- Pulls together the two plates of a snap joint in a folding ruler.
- Datum: the shoulder of the joint's rivet, 3.1 mm across, against which the spring's middle is held. A 2.2 mm tail passes through the spring and is rolled over it to 3.5 mm.
- The spring presses on the floor of a hollow in the upper plate: 30.5 × 9.5 mm, with 45° walls 0.5 mm high. The floor lies 0.6 mm below the shoulder at rest and 0.2 mm below it when the joint lifts.
- Wood lies 0.85 mm above the shoulder at rest, over a pocket of 32 × 10.6 mm. Round the rivet's axis a socket 7 mm across raises this to 1.35 mm, to clear the rolled tail, which stands 0.3 mm above the spring.
- Force wanted: about 60 N at rest, no more than 95 N lifted.
- 50,000 lifts, sliding on steel with a drop of oil; damp gets in.
- 4.5 million a year.

With 0.85 mm of height, a flat leaf is the natural shape. It is blanked from 0.7 mm hardened spring steel, bowed, stress relieved and blackened.

The free bow is 1.45 mm. Fitting flattens it to 0.6 mm and lifting to 0.2 mm. At an estimated 72 to 73 N/mm that gives 62 and 90 N.

The leaf is 9.4 mm wide at the rivet, where the hole weakens it, and its legs taper to 1.1 mm at the ends so that the bending is shared along them. The worst place in a leg is about 6.5 mm from the middle: 45 N × 7.15 mm ÷ (3.45 × 0.7² ÷ 6 mm³) = 1,140 MPa. The hole is an oval, 3.8 mm along the leaf and 2.3 mm across, a milder notch than a round one. Its edge is still the highest stress, so life needs a cycle test.

The ends turn up 20° on a 2.8 mm inside radius, so they slide without digging in. At 31 mm long, the leaf is centred by the hollow's end walls.

The part in CadQuery (millimetres):

```python
"""Leaf spring. As fitted; the underside of its middle is at z = 0."""

from math import cos, radians, sin
import cadquery as cq

THICK = 3.3
SPRING_T = 0.7
SPRING_HOLE_L, SPRING_HOLE_W = 3.8, 2.3     # oval along the leaf, a milder notch than a round hole
HUB_W, WAIST_W, TOE_W = 9.4, 3.6, 1.1
HUB_X, WAIST_X = 2, 5.5
HUB_R, WAIST_R, TOE_R = 1.5, 6, 0.5
SPRING_FLAT, SHIN, FOOT_R = 3.4, 1.2, 2.8
BOW = 0.6
SLOPE = 6
SKID_ANGLE, SKID_L = 20, 0.8                # upturned ends that slide without digging in
FOOT_MID_R = FOOT_R + SPRING_T / 2
LEG_MID_R = (BOW - SHIN * sin(radians(SLOPE))) / (1 - cos(radians(SLOPE))) - FOOT_MID_R
SPRING_FOOT = SPRING_FLAT + (LEG_MID_R + FOOT_MID_R) * sin(radians(SLOPE)) + SHIN * cos(radians(SLOPE))
SPRING_END = SPRING_FOOT + FOOT_MID_R * sin(radians(SKID_ANGLE)) + SKID_L * cos(radians(SKID_ANGLE))


def spring_plan(end):
    """Corners of the spring's outline, each with its radius."""
    quarter = [(end, TOE_W / 2, TOE_R), (WAIST_X, WAIST_W / 2, WAIST_R), (HUB_X, HUB_W / 2, HUB_R)]
    half = quarter + [(-x, y, radius) for x, y, radius in reversed(quarter)]
    return half + [(-x, -y, radius) for x, y, radius in half]


def leaf_side(offset):
    """Points along the leaf from the end of its flat to its tip, at a height above its middle line."""
    def leg(angle):
        r = LEG_MID_R + offset
        return (SPRING_FLAT + r * sin(radians(angle)),
                SPRING_T / 2 - LEG_MID_R + r * cos(radians(angle)))

    def foot(angle):
        r = FOOT_MID_R - offset
        return (SPRING_FOOT + r * sin(radians(angle)),
                SPRING_T + FOOT_R - BOW - r * cos(radians(angle)))

    heel = foot(SKID_ANGLE)
    tip = (heel[0] + SKID_L * cos(radians(SKID_ANGLE)), heel[1] + SKID_L * sin(radians(SKID_ANGLE)))
    return [leg(0), leg(SLOPE / 2), leg(SLOPE),
            foot(-SLOPE), foot((SKID_ANGLE - SLOPE) / 2), heel, tip]


top = leaf_side(SPRING_T / 2)
bottom = leaf_side(-SPRING_T / 2)

half_leaf = (
    cq.Workplane("XZ")
    .moveTo(0, SPRING_T)
    .lineTo(*top[0])
    .threePointArc(top[1], top[2])
    .lineTo(*top[3])
    .threePointArc(top[4], top[5])
    .lineTo(*top[6])
    .lineTo(*bottom[6])
    .lineTo(*bottom[5])
    .threePointArc(bottom[4], bottom[3])
    .lineTo(*bottom[2])
    .threePointArc(bottom[1], bottom[0])
    .lineTo(0, 0)
    .close()
    .extrude(HUB_W, both=True)
)
leaf = half_leaf.union(half_leaf.mirror("YZ"))

plan = (
    cq.Workplane("XY")
    .polyline([(x, y) for x, y, _ in spring_plan(SPRING_END)])
    .close()
    .moveTo(0, 0)
    .ellipse(SPRING_HOLE_L / 2, SPRING_HOLE_W / 2)
    .extrude(THICK, both=True)
)
for x, y, radius in spring_plan(SPRING_END):
    plan = plan.edges(cq.selectors.NearestToPointSelector((x, y, 0))).fillet(radius)

result = leaf.intersect(plan)
```
